Two of these arms turn with the main shaft of a vacuum circuit breaker and hold two 10 mm pins between them, one for the roller that the trip latch props when the breaker is closed, the other for the roller that strikes an oil damper as it opens. The shaft is a hexagon 24 mm across flats; counted anticlockwise from one of its corners, the latch pin lies 45 mm from the axis at 85° and the damper pin 38 mm from it at 232°, sleeves of 34 to 35 mm outside diameter clamp both faces, and a sheet wall stands 50 mm from the axis just where the damper pin points when closed. The pair holds 2,100 N at the latch and must stop up to 31 J within 7 mm at the damper, 10,000 times, indoors; 2,000 arms are needed a year.

The damper sets the load. 31 J over 7 mm is 4,400 N on average, so 2,200 N an arm; the peak remains to be tested. On a 10 mm pin in 5 mm plate that presses with 44 MPa, and across the hub it bends the arm with 2,200 N × 38 mm / 1,180 mm³, about 70 MPa. S355 plate of 5 mm is enough.

I put both pins on one plate, so a single laser cut fixes the angle between them. The hexagon is broached to 24.05 mm and needs no key; the pin holes are reamed. The hub is 42 mm across, which covers the sleeves and leaves 7 mm of metal outside the hexagon's corners.

Each pin has an eye of 10 mm radius, with 5 mm of wall. The damper eye therefore reaches 48 mm from the axis and passes the sheet wall with 2 mm to spare; a longer eye would soon touch it. Zinc plating protects the cut edges.

CAD program (FreeCAD, mm):

```python
"""Latch arm."""

import FreeCAD as App
import Part
from FreeCAD import Vector
from math import acos, cos, degrees, radians, sin

ORIGIN = Vector(0, 0, 0)


def polar(r, angle, centre=ORIGIN):
    return centre + Vector(r * cos(radians(angle)), r * sin(radians(angle)), 0)


MAIN_AF = 24
LEVER_T = 5
PIN_D = 10
RUN = 0.05
LATCH_ARM = 45
LATCH_LEAD = 85
DAMPER_ARM = 38
DAMPER_LEAD = 232

HUB_R = 21
EYE_R = PIN_D / 2 + 5

latch_pin = polar(LATCH_ARM, LATCH_LEAD)
damper_pin = polar(DAMPER_ARM, DAMPER_LEAD)

# Directions in which the arms' tangents touch the hub and the eyes
latch_spread = degrees(acos((HUB_R - EYE_R) / LATCH_ARM))
damper_spread = degrees(acos((HUB_R - EYE_R) / DAMPER_ARM))
latch_start, latch_end = LATCH_LEAD - latch_spread, LATCH_LEAD + latch_spread
damper_start, damper_end = DAMPER_LEAD - damper_spread, DAMPER_LEAD + damper_spread

# The arms' inner tangents meet just outside the hub
corner = polar(HUB_R / cos(radians((latch_end - damper_start) / 2)), (latch_end + damper_start) / 2)

hub_from = polar(HUB_R, damper_end)
hub_mid = polar(HUB_R, (damper_end + latch_start + 360) / 2)
hub_to = polar(HUB_R, latch_start)
latch_from = polar(EYE_R, latch_start, latch_pin)
latch_to = polar(EYE_R, latch_end, latch_pin)
damper_from = polar(EYE_R, damper_start, damper_pin)
damper_to = polar(EYE_R, damper_end, damper_pin)

outline = Part.Wire([
    Part.Arc(hub_from, hub_mid, hub_to).toShape(),
    Part.LineSegment(hub_to, latch_from).toShape(),
    Part.Arc(latch_from, polar(EYE_R, LATCH_LEAD, latch_pin), latch_to).toShape(),
    Part.LineSegment(latch_to, corner).toShape(),
    Part.LineSegment(corner, damper_from).toShape(),
    Part.Arc(damper_from, polar(EYE_R, DAMPER_LEAD, damper_pin), damper_to).toShape(),
    Part.LineSegment(damper_to, hub_from).toShape(),
])
lever = Part.Face(outline).extrude(Vector(0, 0, LEVER_T))

# Round holes for the pins
for pin in (latch_pin, damper_pin):
    lever = lever.cut(Part.makeCylinder(PIN_D / 2, LEVER_T, pin))

# Hexagon that fits the main shaft
hex_r = (MAIN_AF + RUN) / 2 / cos(radians(30))
corners = [polar(hex_r, 60 * k) for k in range(6)]
hexagon = Part.Face(Part.makePolygon(corners + corners[:1]))
lever = lever.cut(hexagon.extrude(Vector(0, 0, LEVER_T)))

result = lever
Part.show(result)
```
